A robot arm's cast base needs a plate between it and a concrete floor. The plate stays in place when the robot is exchanged.
- Base: foot 650 x 610 mm, centred. Eight M20 screws enter from above at (±225, ±262) and (±275, ±215) mm from the centre, and reach 27 mm into the plate.
- Two 12 mm locating pins at (-305, 178) and (305, -178), standing 20 mm deep.
- Floor: M20 chemical anchors, which must stay reachable with the base in place.
- Loads: 20 kN m tipping, 8 kN m twisting.
- Floor area at most 1,300 x 1,300 mm.
- Oily press shop; people walk past the edge.
- 3,000 a year.

The tipping moment sets the size. I place eight anchors on a square at ±540 mm, well outside the foot, so the far rows are 1,080 mm apart: 20 / 1.08 = 18.5 kN on a row of three, about 6 kN each. The arm also swings over the corners. There the outermost anchor stands 0.764 m from the diagonal, and the squared distances of all eight add up to 1.75 m², so it takes 20 x 0.764 / 1.75 = 8.7 kN. The anchors are chosen for that pull. With 50 mm from each hole's centre to the edge the plate becomes 1,180 mm square, inside the allowed area.

The base screws need 27 mm of thread, so I take 32 mm plate and tap it right through; no nuts have to be reached underneath. At that thickness S235 is plasma cut, then drilled, tapped and reamed. The pin holes are blind, 22 mm deep, so a pin can't drop through. The anchor holes are 24 mm, which forgives a drill that wanders in concrete.

The corners are cut off by 14 mm and the top edge gets a 1.5 mm chamfer, wider than a plasma cut strays. The plate weighs about 350 kg and is painted. Its edge is an upright step of 32 mm, with the anchors' ends standing above it, and someone walking past can trip. A ramp would have only 60 mm of the allowed floor on each side, which makes it 28° steep, and the anchors' ends would still stand above it. The step stays, so I have it marked: the outer 100 mm of the top, all round, and the upright edge are painted in yellow and black stripes. The band takes in the anchors, and the foot doesn't cover it.

The part in CadQuery (millimetres):

```python
"""Floor plate."""

import math
import cadquery as cq

CLEARANCE = {4: 4.5, 5: 5.5, 6: 6.6, 8: 9, 10: 11, 12: 13.5, 16: 17.5, 20: 24}
PLATE_T = 32
PLATE_SIDE, ANCHOR_PITCH = 1180, 540
BASE_BOLTS = [(i * x, j * y) for x, y in ((225, 262), (275, 215)) for i in (-1, 1) for j in (-1, 1)]
FOOT_HOLES = [(i * x, j * y) for x, y in ((305, 178), (252, 288)) for i in (-1, 1) for j in (-1, 1)]
BASE_DOWELS, BASE_DOWEL_D, BASE_DOWEL_L = FOOT_HOLES[1:3], 12, 40


def drill_point(d):
    return d / 2 / math.tan(math.radians(59))


def octagon(side, cut):
    a, b = side / 2, side / 2 - cut
    return [(a, -b), (a, b), (b, a), (-b, a), (-a, b), (-a, -b), (-b, -a), (b, -a)]


ANCHORS = [(i * ANCHOR_PITCH, j * ANCHOR_PITCH) for i in (-1, 0, 1) for j in (-1, 0, 1) if i or j]
PLATE_OUTLINE, PLATE_BREAK = octagon(PLATE_SIDE, 14), 1.5  # the chamfer is wider than a plasma cut strays

# painted, with yellow and black stripes on the outer 100 of its top and on its upright edge
plate = (
    cq.Workplane("XY")
    .polyline(PLATE_OUTLINE).close()
    .extrude(PLATE_T)
    .faces(">Z").edges().chamfer(PLATE_BREAK)
)

plate = (
    plate.faces(">Z").workplane(origin=(0, 0, 0))
    .pushPoints(ANCHORS).hole(CLEARANCE[20])  # anchor holes
    .faces(">Z").workplane(origin=(0, 0, 0))
    .pushPoints(BASE_BOLTS).hole(20)  # base screws
    .faces(">Z").workplane(origin=(0, 0, 0))
    .rarray(300, 300, 2, 2).hole(8)  # tooling holes, under the base
)

# base dowels
r, h = BASE_DOWEL_D / 2, BASE_DOWEL_L / 2 + 2
dowel_hole = (
    cq.Workplane("XZ")
    .polyline([(0, -h - drill_point(BASE_DOWEL_D)), (r, -h), (r, 1), (0, 1)]).close()
    .revolve(360, (0, 0, 0), (0, 1, 0))
)
for x, y in BASE_DOWELS:
    plate = plate.cut(dowel_hole.translate((x, y, PLATE_T)))

result = plate
```
